- Steers a drone in yaw: the moving rear part of its fin, turning 25 degrees each way.
- Datum: x forward, z up, y 0 on the fin's centre plane. The hinge line starts at x -648, z 150, leans 3 degrees forward and is 155 mm long.
- It continues the fin. z/leading edge/trailing edge: 120/-547/-696, 190/-557/-690, 235/-568/-684, 270/-580/-679, 295/-593/-672, 312/-607/-667; symmetric four-digit section, 10% thick, plus a wedge that grows evenly from nothing at the leading edge to 2.5 mm at the trailing edge.
- The fin's rear face is 1.1 mm ahead of the hinge line, and the fin closes the gap above and below.
- Three hinge shanks, 2.5 mm, at 12, 80 and 140 up the line, ending 10 mm behind it.
- A horn 2.28 mm thick enters from the right at 30, lying 3 to 20 mm behind the line.
- Air load 3 N, 0.06 N m.
- Rain, sun. 500 a year.

With 3 N of air load on a surface 153 mm high and about 45 to 30 mm deep, plain moulded foam is stiff enough. It needs no spar, and low weight matters this far aft.

The turn of 25 degrees shapes the front. The section is about 10.6 mm thick at the foot. A square front edge 1.1 mm behind the hinge would swing 1.2 mm ahead of it and rub on the fin, which stands at 1.1. So only the middle 3 mm is flat, and from there both sides slope back by 12 degrees. The corner then reaches about 0.5 mm.

Each end stops 1 mm short of the fin. The trailing edge is about 2.5 mm thick, so that the foam fills it.

Hinge holes are drilled after moulding, 2.5 mm wide and 11 mm deep from the hinge line. The horn's slot is open to the right and goes 1 mm past the centre plane, with 0.1 mm round the horn for glue.

CAD program (CadQuery, mm):

```python
"""Rudder."""

import math
import cadquery as cq

BOND = 0.1  # glue line
THICKNESS = 0.1
EDGE = 2.5  # trailing edges are as thin as moulded foam fills
HINGE_GAP = 1.1
FIN = [(120, -547, -696), (190, -557, -690), (235, -568, -684), (270, -580, -679), (295, -593, -672), (312, -607, -667), (321, -620, -662), (325, -636, -655)]  # z, leading edge, trailing edge
RUDDER_X, RUDDER_Z, RUDDER_L, RUDDER_LEAN, RUDDER_BEVEL = -648, 150, 155, 3, 12
RUDDER_HINGES = (12, 80, 140)
RUDDER_HORN_Z = 30
HORN_T, HORN_FOOT, HORN_IN = 2.28, (-20, -3), 1
POINT_D = 2.5
POINT_DEEP = 11


def through(rows, x):
    """A table's row at x, on curves that pass through its rows and never overshoot them."""
    k = min(max(sum(r[0] <= x for r in rows) - 1, 0), len(rows) - 2)
    rate = lambda i: [(b - a) / (rows[i + 1][0] - rows[i][0]) for a, b in zip(rows[i][1:], rows[i + 1][1:])]
    slope = lambda i: rate(0) if i == 0 else rate(i - 1) if i == len(rows) - 1 else [2 * p * q / (p + q) if p * q > 0 else 0 for p, q in zip(rate(i - 1), rate(i))]
    h = rows[k + 1][0] - rows[k][0]
    t = (x - rows[k][0]) / h
    return [(1 + 2 * t) * (1 - t) ** 2 * a + t * (1 - t) ** 2 * h * p + t * t * (3 - 2 * t) * b + t * t * (t - 1) * h * q for a, b, p, q in zip(rows[k][1:], rows[k + 1][1:], slope(k), slope(k + 1))]


def foil(u, chord):
    """Height of one side of a four-digit section at u of its chord."""
    return 5 * THICKNESS * chord * (0.2969 * math.sqrt(max(u, 0)) - 0.126 * u - 0.3516 * u ** 2 + 0.2843 * u ** 3 - 0.1036 * u ** 4) + EDGE / 2 * u


CHORD_STEPS = [(1 - math.cos(math.pi * k / 13)) / (1 + math.cos(math.pi / 13)) for k in range(13)]


def span_stations(root, tip, count):
    return [root + (tip - root) * math.sin(math.pi / 2 * k / (count + 1)) / math.sin(math.pi / 2 * count / (count + 1)) for k in range(count + 1)]


def blade_section(lead, trail, z):
    """A symmetric tail section at height z."""
    line = [(lead + u * (trail - lead), foil(u, max(lead - trail, 50))) for u in CHORD_STEPS]
    points = [cq.Vector(x, h, z) for x, h in line[::-1]] + [cq.Vector(x, -h, z) for x, h in line[1:]]
    skin = cq.Edge.makeSpline(points, parameters=list(range(len(points))))
    return cq.Wire.assembleEdges([skin, cq.Edge.makeLine(points[-1], points[0])])


def fin_body():
    return cq.Solid.makeLoft([blade_section(*through(FIN, z), z) for z in span_stations(FIN[0][0], FIN[-1][0], 16)])


RUDDER_AT = cq.Location((RUDDER_X, 0, RUDDER_Z), (0, 1, 0), RUDDER_LEAN)  # z along the hinge


def horn_pocket():
    """The slot for the horn's foot."""
    x0, x1 = HORN_FOOT[0] - BOND, HORN_FOOT[1] + BOND
    width = HORN_T + 2 * BOND
    return (
        cq.Workplane(cq.Plane(RUDDER_AT))
        .workplane(offset=RUDDER_HORN_Z - width / 2)
        .polyline([(x0, -20), (x1, -20), (x1, HORN_IN), (x0, HORN_IN)])
        .close()
        .extrude(width)
    )


def rudder_moulding():
    back = 10 * math.tan(math.radians(RUDDER_BEVEL))
    return (
        cq.Workplane(cq.Plane(RUDDER_AT))
        .workplane(offset=1)
        .polyline([(-HINGE_GAP, -1.5), (-HINGE_GAP, 1.5), (-HINGE_GAP - back, 11.5), (-99, 11.5), (-99, -11.5), (-HINGE_GAP - back, -11.5)])
        .close()
        .extrude(RUDDER_L - 2)
        .intersect(cq.Workplane(obj=fin_body()))
        .cut(horn_pocket())
    )


# local x runs up the hinge, and the normal points into the rudder
hinge_holes = (
    cq.Workplane(cq.Plane(RUDDER_AT * cq.Location((0, 0, 0), (0, 1, 0), -90)))
    .pushPoints([(z, 0) for z in RUDDER_HINGES])
    .circle(POINT_D / 2)
    .extrude(POINT_DEEP)
)

result = rudder_moulding().cut(hinge_holes)
```
